A crane lifts a 1,300 kg underwater vehicle from the sea by two points on its back. This part is one of those points.

- Pull: vertical. With one leg slack and 2 g on deck, a single point carries 25.5 kN.
- Shackle: 28 mm pin, 43 mm jaw. It must swing freely above the hull, whose top is 350 mm above the hull's axis.
- Below the skin the part stands between two upright beams, 100 mm high and centred 282 above the axis, with a gap of 16 mm. Each beam has four 17.5 mm holes, 70 apart along the hull and 50 apart in height.
- Opening in the skin: 85 × 21 mm.
- Always wet with sea water, and knocked by shackles, so a coating would not last.
- Quantity: 12 a year.

Bare metal in sea water under knocks calls for stainless 316. The beams fix the thickness at 16 mm, so the part is a flat profile cut from plate, with slot and bolt holes in the same cut.

The neck is 80 mm wide and passes the skin's opening with 2.5 mm at each end. A slot of 38 × 76 takes the 28 mm pin with room to thread it. Beside the slot 2 × 21 × 16 = 672 mm² remain, and 25.5 kN makes 38 MPa there, against a yield of about 205. Above it 24 mm of metal shear at 33 MPa.

The foot widens to 120 mm for the four M16 bolts. Each carries 6.4 kN in double shear. Radii of 8 mm ease the step from neck to foot. The slot's edges are rounded to 3 mm so that they do not cut into pin or sling.

CAD program (CadQuery, mm):

```python
"""Lifting lug. The origin is the middle of its foot, 282 above the hull's axis; x runs along the hull and y points up."""

import cadquery as cq

LUG_W, LUG_T, LUG_TOP, LUG_SLOT, LUG_SLOT_Z, LUG_EDGE_R = 80, 16, 486, (76, 38), 424, 3
LUG_FOOT_W, LUG_BOLTS = 120, (70, 50)
LIFT_Z = 282
LIFT_H = 100
CLEAR = {3: 3.4, 4: 4.5, 5: 5.5, 6: 6.6, 8: 9, 10: 11, 12: 13.5, 16: 17.5}

slot_y = LUG_SLOT_Z - LIFT_Z

neck = (
    cq.Workplane("XY")
    .moveTo(-LUG_W / 2, 0)
    .lineTo(LUG_W / 2, 0)
    .lineTo(LUG_W / 2, LUG_TOP - LIFT_Z - LUG_W / 2)
    .threePointArc((0, LUG_TOP - LIFT_Z), (-LUG_W / 2, LUG_TOP - LIFT_Z - LUG_W / 2))
    .close()
    .extrude(LUG_T / 2, both=True)
)

lug = (
    cq.Workplane("XY")
    .box(LUG_FOOT_W, LIFT_H, LUG_T)
    .edges("|Z")
    .fillet(8)
    .union(neck)
    .edges(cq.selectors.BoxSelector((-LUG_W / 2 - 1, LIFT_H / 2 - 1, -1), (LUG_W / 2 + 1, LIFT_H / 2 + 1, 1)))
    .fillet(8)
)

lug = (
    lug.faces(">Z")
    .workplane(origin=(0, 0, 0))
    .moveTo(0, slot_y)
    .slot2D(*LUG_SLOT, 90)
    .cutThruAll()
    .faces(">Z")
    .workplane(origin=(0, 0, 0))
    .rarray(*LUG_BOLTS, 2, 2)
    .hole(CLEAR[16])
)

slot_box = cq.selectors.BoxSelector(
    (-LUG_SLOT[1] / 2 - 1, slot_y - LUG_SLOT[0] / 2, -LUG_T),
    (LUG_SLOT[1] / 2 + 1, slot_y + LUG_SLOT[0] / 2, LUG_T),
)
result = lug.faces("|Z").edges(slot_box).fillet(LUG_EDGE_R)
```
